A toy forklift carries small boxes on two fixed forks. Design the fork; both are alike. Heights are from the table, and distances are forward from the face of the plate that holds it.

- That plate is 3 mm thick, with an upright slot 3 wide and 14.5 high centred at 39.5 mm. It gives a flat face to lean on from 23 mm up to 51 mm.
- A cross tie joins the two forks. Its tab, 3 thick and 9.5 high, enters 4.75 mm ahead of the face, centred at 22 mm.
- The boxes are 35 mm deep and 50 g, shared by both forks.
- The blade runs close above the table without touching it.
- A 10 N knock may strike the tip rearward; the fork should stay in its slot.
- Pushed in by hand, no glue, indoor toy.
- 40,000 a year.

Cut from 3 mm plywood by laser and set on edge, one piece gives both upright and blade, with no joint at the heel where the load bends it.

The blade reaches 44 mm beyond the upright, enough for a 35 mm box, and runs 2.5 mm off the table. It tapers from 11 mm at the root to 5.2 mm at the rounded tip. The top edge therefore slopes about 7.5°, and a box stays by friction.

The upright is 9.5 mm wide, which leaves 3.25 mm on each side of the tie's slot.

A knock at the tip's mid-height, 5.1 mm up, turns the fork about the plate's lower edge and pulls the tab with 10 × 17.9 / 16.5 = 10.8 N. To hold that, the tab is 0.3 mm longer than its slot over two spring fingers. The upper finger is also the fork's top edge, with no shoulder beside it. I estimate that the tab slips at 12 to 17 N, still to be tested.

CAD program (build123d, mm):

```python
"""Fork. x = 0 is the edge that bears on the plate, and forward is -x; y is the height from the table."""

from build123d import *

T = 3  # sheet thickness, and width of every slot; set to each batch of sheet as measured
SHORT_TAB = 9.5
LONG_TAB = 14.5
TAB_PRESS = 0.15  # over its crowns a tab is this much longer than its slot, +-0.05 with the kerf set to each batch
TAB_LEAD, TAB_LEAD_L = 0.3, 1  # lead-in from tip to crown, 17 degrees
TAB_WAIST = 0.5  # from crown to root a finger falls back, clear of the slot's wall
FORK_PRESS, FORK_WAIST = 0.3, 0.2  # a fork's upper finger has no shoulder beside it, so it is left thicker and sprung further
FINGER = 2.3  # from the end of a tab to the middle of its relief slit
SLIT, SLIT_DEPTH, FORK_SLIT_DEPTH = 0.4, 4.5, 5.5
FREE_FINGER_L = 7  # at this slit depth a second slit frees a finger's outer side too; the fork has none
CORNER_R = 2
SLOT_Z = 39.5
FORK_W, FORK_REACH, FORK_Z, FORK_CHAMFER = 9.5, 44, 2.5, 6
BLADE_ROOT, BLADE_TIP = 11, 5.2
FORK_TIE_Z = 22
MIN_Y = (Align.CENTER, Align.MIN)


def finger_flank(crown_x, outward, waist=TAB_WAIST):
    """A finger's working edge, from its root on y = 0 over its crown to its tip; it bulges toward outward (+1 or -1)."""
    crown = (crown_x, T - TAB_LEAD_L)
    with BuildLine(mode=Mode.PRIVATE) as flank:
        TangentArc(crown, (crown_x - outward * waist, 0), tangent=(0, -1))
        TangentArc(crown, (crown_x - outward * TAB_LEAD, T), tangent=(0, 1))
    return flank.line


def solid_flank(x, outward):
    """A tab's end that has no finger, with the same lead-in."""
    with BuildLine(mode=Mode.PRIVATE) as flank:
        Polyline((x, 0), (x, T - TAB_LEAD_L), (x - outward * TAB_LEAD, T))
    return flank.line


def between_flanks(flanks):
    with BuildSketch() as face:
        with BuildLine():
            add(flanks)
            for end in (0, -1):
                Line(*[tuple(flank.vertices().sort_by(Axis.Y)[end]) for flank in flanks])
        make_face()
    return face.sketch


def spring_tab(length, depth, fingers, press, waist):
    """A tab that stands toward +y on an edge, and the slits that let its fingers spring.

    fingers: the ends (-1, +1) that have one. An end without is solid: it locates the tab and takes knocks.
    """
    crown_x = length / 2 + press / len(fingers)
    flanks = [finger_flank(side * crown_x, side, waist) if side in fingers else solid_flank(side * length / 2, side) for side in (-1, 1)]
    with BuildSketch() as slits:
        with Locations(*[(side * (length / 2 - FINGER), T - depth) for side in fingers]):
            Rectangle(SLIT, depth, align=MIN_Y)
        if depth == FREE_FINGER_L:
            with Locations(*[(side * (crown_x - waist + SLIT / 2), T - depth) for side in fingers]):
                Rectangle(SLIT, depth - T, align=MIN_Y)
    return between_flanks(flanks), slits.sketch


def add_tabs(length, *places, depth=SLIT_DEPTH, fingers=(-1, 1), press=TAB_PRESS, waist=TAB_WAIST):
    """Spring tabs on the open sketch; a place is (x, y, the angle in which the tab points)."""
    tab, slits = spring_tab(length, depth, fingers, press, waist)
    with Locations(*[Location((x, y), angle - 90) for x, y, angle in places]):
        add(tab)
        add(slits, mode=Mode.SUBTRACT)


def corners(sketch, *points):
    return [sketch.vertices().sort_by_distance((*point, 0))[0] for point in points]


top, tip = SLOT_Z + (LONG_TAB + FORK_PRESS) / 2 - FORK_WAIST, -FORK_W - FORK_REACH
root = (-FORK_W, FORK_Z + BLADE_ROOT)
nose = [(tip, FORK_Z + BLADE_TIP), (tip, FORK_Z)]
shoulder = [(FORK_CHAMFER - FORK_W, top), (-FORK_W, top - FORK_CHAMFER)]
with BuildPart() as fork:
    with BuildSketch() as face:
        Polygon((0, FORK_Z), (0, top), *shoulder, root, *nose, align=None)
        fillet(corners(face, *nose), BLADE_TIP / 2)
        fillet(corners(face, root, (0, FORK_Z), *shoulder), CORNER_R)
        add_tabs(LONG_TAB, (0, SLOT_Z, 0), depth=FORK_SLIT_DEPTH, press=FORK_PRESS, waist=FORK_WAIST)
        with Locations((-FORK_W / 2, FORK_TIE_Z)):
            Rectangle(T, SHORT_TAB, mode=Mode.SUBTRACT)
    extrude(amount=T)

result = fork.part
```
